- Turns the horn of a small servo: 1.1 N m at stall, with 55 N sideways at the horn.
- Datum: own axis, z from the servo's base; mm.
- Driven by a 10-tooth pinion, module 0.4, 20 degrees, shift +0.4, at 8.6 centres, z 22.4 to 25.6; ratio 3.3.
- Upper bearing: bore 5, z 27.5 to 30.0.
- Lower bearing: 9 outside, z 21.1 to 23.6, its inner ring on a fixed boss.
- Horn: 21 teeth on 4.9, above the case at z 31.1, held by an M2.5 screw.
- Sensor coupler: round-ended, 4.0 x 3.0 x 2.0, from z 23.75, must turn with the gear.
- Two fixed, radial stop faces stand 106 degrees either side of the centred direction, which points away from the pinion, outside radius 4.8, z 25.65 upward; contact must come 95 degrees each way.
- An 11.4 wheel turns on the pinion's axis, at 8.6 centres, z 25.6 to 27.3.
- 30,000 a year, greased.

Teeth, shaft and stop all carry the full 1.1 N m, so I make them one piece with no joint to slip. Metal injection moulding forms the teeth, spline and pockets together. The part is then tapped, case-hardened, nickel plated and, last, ground on the two bearing seats, so that the plating does not spoil their fits.

The wheel has 33 teeth with a shift of −0.4, which keeps the 8.6 mm centres. Tooth load is 1.1 / 0.0066 = 167 N over a 3 mm face.

The lower bearing is sunk into the gear, with 1.2 mm of steel round it in the hub. A relief above it keeps the fixed inner ring from rubbing. The coupler's pocket follows above that.

A lug 2 x (106 − 95) = 22 degrees wide and 1.9 mm high stands over teeth that never mesh. The collar beside it is 5.5 mm across and clears the neighbouring wheel by 0.15 mm. The spline root, 4.35 mm round the thread, sees about 76 MPa in shear.

CAD program (build123d, mm):

```python
"""Output gear."""

import math
from collections import namedtuple
from build123d import *

LEAD_IN = 0.3
PRESSURE_ANGLE, ADDENDUM, DEDENDUM, ROOT_ROUND, BACKLASH, TOOTH_LEAD = 20, 0.9, 1.15, 0.35, 0.01, 0.15
Gear = namedtuple("Gear", "module teeth shift z0 z1 dedendum backlash", defaults=(DEDENDUM, BACKLASH))  # z0 and z1 are the heights of the faces
OUTPUT = Gear(0.4, 33, -0.4, 22.4, 25.4)
SPLINE_TEETH, SPLINE_D, SPLINE_ROOT, SPLINE_LAND, SPLINE_FLOOR = 21, 4.9, 4.35, 0.2, 0.08  # servo spline 21T, parallel, for stock horns
SPLINE_Z, SPLINE_TOP, SPLINE_END, SPLINE_CHAMFER, SPLINE_RUN_OUT = 30.9, 35.1, 4.2, 0.45, 0.9
HORN_THREAD, HORN_THREAD_L, HORN_DRILL, HORN_DRILL_L, HORN_SINK = 2.5, 5.5, 2.05, 6.5, 3.1  # M2.5 for the horn's screw
BEARING_BORE = 5.0
BEARING_D = 9.0
BEARING_W = 2.5
BEARING_OUTER = 7.9
LOWER_BEARING_Z = 21.1
UPPER_BEARING_Z = 27.5
COLLAR_D, HUB_D, RING_RELIEF = 5.5, 11.4, 0.15
LUG_ANGLE = 22
LUG_TOP = 27.3
COUPLER_L, COUPLER_W, COUPLER_H = 4.0, 3.0, 2.0
COUPLER_Z = LOWER_BEARING_Z + BEARING_W + RING_RELIEF
SEAT_TOP, LOWER_SEAT_TOP = UPPER_BEARING_Z + BEARING_W, LOWER_BEARING_Z + BEARING_W


def discs(z, d, *places):
    with BuildSketch(Plane.XY.offset(z)) as plan:
        with Locations(*places):
            Circle(d / 2)
    return plan.sketch


def turned(points, x=0.0, y=0.0):
    """A solid of revolution about an upright axis, from its (diameter, z) corners."""
    with BuildPart() as p:
        with BuildSketch(Plane.XZ):
            Polygon(*[(d / 2, z) for d, z in points], align=None)
        revolve(axis=Axis.Z)
    return Pos(x, y) * p.part


def seat(d, mouth, floor, x=0.0, y=0.0, lead=LEAD_IN, taper=0.0):
    """The room of a round seat or bore with a lead-in at its mouth."""
    way = math.copysign(lead, floor - mouth)
    end = d - 2 * abs(floor - mouth) * math.tan(math.radians(taper))
    return turned([(0, mouth), (d + 2 * lead, mouth), (d, mouth + way), (end, floor), (0, floor)], x, y)


def tip_d(gear):
    return gear.module * (gear.teeth + 2 * (ADDENDUM + gear.shift))


def root_d(gear):
    return gear.module * (gear.teeth - 2 * (gear.dedendum - gear.shift))


def half_tooth(gear, r):
    """Half the angle, in radians, that an involute tooth takes at radius r."""
    a = math.radians(PRESSURE_ANGLE)
    base = gear.module * gear.teeth / 2 * math.cos(a)
    b = math.acos(min(base / r, 1))
    thick = gear.module * (math.pi / 2 + 2 * gear.shift * math.tan(a)) - gear.backlash
    return thick / (gear.module * gear.teeth) + math.tan(a) - a - math.tan(b) + b


def polar(r, a):
    return r * math.cos(a), r * math.sin(a)


def tooth_plan(gear):
    """An involute spur gear with rounded roots and one tooth on +X, on its lower face."""
    root, tip, pitch, m = root_d(gear) / 2, tip_d(gear) / 2, 2 * math.pi / gear.teeth, gear.module
    foot = root + ROOT_ROUND * m
    flank = [(r, half_tooth(gear, r)) for r in (foot + (tip - foot) * f for f in (0, 0.15, 0.35, 0.65, 1))]
    blend, floor = (root + ROOT_ROUND * m / 4, flank[0][1] + ROOT_ROUND * m / 3 / root), (root, flank[0][1] + ROOT_ROUND * m * 0.85 / root)
    edges = []
    for k in range(gear.teeth):
        for side in (-1, 1):
            place = [polar(r, k * pitch + side * a) for r, a in (floor, blend, *flank)]
            edges += [Edge.make_three_point_arc(*place[:3]), Edge.make_spline(place[2:])]
        for r, a, middle in ((tip, flank[-1][1], k * pitch), (root, pitch / 2 - floor[1], (k + 0.5) * pitch)):
            edges.append(Edge.make_three_point_arc(*(polar(r, middle + side * a) for side in (-1, 0, 1))))
    with BuildSketch(Plane.XY.offset(gear.z0)) as plan:
        add(Face(Wire(edges)))
    return plan.sketch


def teeth(gear, lead=0):
    """A gear's toothed body. lead: 1 or -1 chamfers the upper or the lower end, which slides into mesh."""
    with BuildPart() as p:
        extrude(tooth_plan(gear), gear.z1 - gear.z0, dir=(0, 0, 1))
        if lead:
            end, inner, outer = gear.z1 if lead > 0 else gear.z0, tip_d(gear) - 2 * TOOTH_LEAD, tip_d(gear) + 2 * TOOTH_LEAD
            add(turned([(inner, end), (outer, end), (outer, end - lead * 2 * TOOTH_LEAD)]), mode=Mode.SUBTRACT)
    return p.part


def spline():
    """Parallel serrations whose grooves run out at the case, with a chamfered end."""
    land, floor, pitch = SPLINE_LAND / SPLINE_D, SPLINE_FLOOR / SPLINE_ROOT, 2 * math.pi / SPLINE_TEETH
    tooth = [(SPLINE_ROOT, floor - pitch / 2), (SPLINE_D, -land), (SPLINE_D, land), (SPLINE_ROOT, pitch / 2 - floor)]
    flare = 2 * SPLINE_D - SPLINE_END
    with BuildPart() as p:
        with BuildSketch(Plane.XY.offset(SPLINE_Z)):
            Polygon(*[polar(d / 2, k * pitch + a) for k in range(SPLINE_TEETH) for d, a in tooth], align=None)
        extrude(amount=SPLINE_TOP - SPLINE_Z)
        add(turned([(0, SPLINE_Z), (SPLINE_D - 0.05, SPLINE_Z), (SPLINE_ROOT - 0.1, SPLINE_Z + SPLINE_RUN_OUT), (0, SPLINE_Z + SPLINE_RUN_OUT)]))
        add(turned([(SPLINE_END, SPLINE_TOP), (flare, SPLINE_TOP), (flare, SPLINE_TOP - 2 * SPLINE_CHAMFER)]), mode=Mode.SUBTRACT)
    return p.part


def coupler_pocket():
    with BuildSketch(Plane.XY.offset(COUPLER_Z)) as plan:
        SlotOverall(COUPLER_L, COUPLER_W)
    return plan.sketch


def output_body(stock=0.0):
    """Spline, journal, collar, teeth, stop lug and hub in one. stock: what the two bearing seats keep on the diameter for grinding."""
    lug_r, flank = tip_d(OUTPUT) / 2 - 0.05, math.radians(180 - LUG_ANGLE / 2)
    with BuildPart() as p:
        add(spline())
        add(turned([(0, SPLINE_Z), (SPLINE_D + 0.02, SPLINE_Z), (SPLINE_D + 0.02, SEAT_TOP + LEAD_IN), (BEARING_BORE + stock, SEAT_TOP), (BEARING_BORE + stock, UPPER_BEARING_Z),
                    (COLLAR_D, UPPER_BEARING_Z), (COLLAR_D, OUTPUT.z1), (0, OUTPUT.z1)]))
        add(teeth(OUTPUT))
        add(turned([(0, LOWER_BEARING_Z), (HUB_D - 2 * LEAD_IN, LOWER_BEARING_Z), (HUB_D, LOWER_BEARING_Z + LEAD_IN), (HUB_D, OUTPUT.z0), (0, OUTPUT.z0)]))
        # the lug runs from the collar out over teeth that never mesh
        with BuildSketch(Plane.XY.offset(OUTPUT.z1)):
            with BuildLine():
                Polyline(polar(lug_r, -flank), (0, 0), polar(lug_r, flank))
                ThreePointArc(polar(lug_r, flank), (-lug_r, 0), polar(lug_r, -flank))
            make_face()
        extrude(amount=LUG_TOP - OUTPUT.z1, dir=(0, 0, 1))
        # from below: the lower bearing's seat, a relief for its inner ring, the coupler's pocket
        add(seat(BEARING_D - stock, LOWER_BEARING_Z, LOWER_SEAT_TOP), mode=Mode.SUBTRACT)
        extrude(discs(LOWER_BEARING_Z, BEARING_OUTER, (0, 0)), COUPLER_Z - LOWER_BEARING_Z, mode=Mode.SUBTRACT)
        extrude(coupler_pocket(), COUPLER_H, mode=Mode.SUBTRACT)
    return p.part


top, point = SPLINE_TOP, HORN_DRILL / 2 / math.tan(math.radians(59))
with BuildPart() as p:
    add(output_body())
    # tapped hole for the horn's screw
    add(turned([(0, top), (HORN_SINK, top), (HORN_THREAD, top - (HORN_SINK - HORN_THREAD) / 2), (HORN_THREAD, top - HORN_THREAD_L),
                (HORN_DRILL, top - HORN_THREAD_L), (HORN_DRILL, top - HORN_DRILL_L), (0, top - HORN_DRILL_L - point)]), mode=Mode.SUBTRACT)

result = p.part
```
